If a limit sensor fails, a guide roller must run against something solid before it leaves its channel. Please design that stop; 560 are needed a year.

The datum is the inner face of the channel's web. The channel is 63 mm wide inside. The roller is 62.5 mm in diameter, and its full tread starts 6 mm above the web and ends at 36 mm. A 17.5 mm hole in the web lies 25 mm beyond the point where the roller has to stop. Behind it are 10 mm of web, a 5 mm pack and a 20 mm pad tapped M16. The shop stocks M16 x 50 bolts for this joint.

The strongest drive pushes a roller against its stop with 25 kN.

A plain block fills the channel and takes the roller on its end. I saw it from 60 x 20 mm S235 flat, which leaves 1.5 mm on each side in the channel.

At 20 mm high it meets 14 mm of the roller's tread. The height also suits the bolt: 50 mm less 20, 10 and 5 leaves 15 mm in the pad's thread. A taller block would take thread from the bolt.

The length is 50 mm with a 17.5 mm hole in the middle, so either end can face the roller and the block cannot be fitted the wrong way round. If friction under the bolt head gives way, the M16 carries the load in shear: 25,000 N / 157 mm² = 159 MPa, which a class 8.8 bolt bears. The block is painted loose, since it comes off to let the rollers out.

The part in FreeCAD (millimetres):

```python
"""Stop block. Z runs along the channel and Y out of it; the inner face of the web lies at y = -10."""

import FreeCAD as App
import Part
from FreeCAD import Vector

GUIDE_W = 83
GUIDE_WALL = 10
CLEAR = {4: 4.5, 5: 5.5, 6: 6.6, 8: 9, 10: 11, 12: 13.5, 16: 17.5, 20: 22}
STOP_L = 50
STOP_T = 20


def make_stop_block():
    w = GUIDE_W - 2 * GUIDE_WALL - 3
    block = Part.makeBox(w, STOP_T, STOP_L, Vector(-w / 2, -STOP_T / 2, 0))
    hole = Part.makeCylinder(CLEAR[16] / 2, STOP_T, Vector(0, STOP_T / 2, STOP_L / 2), Vector(0, -1, 0))
    return block.cut(hole)


result = make_stop_block()
Part.show(result)
```
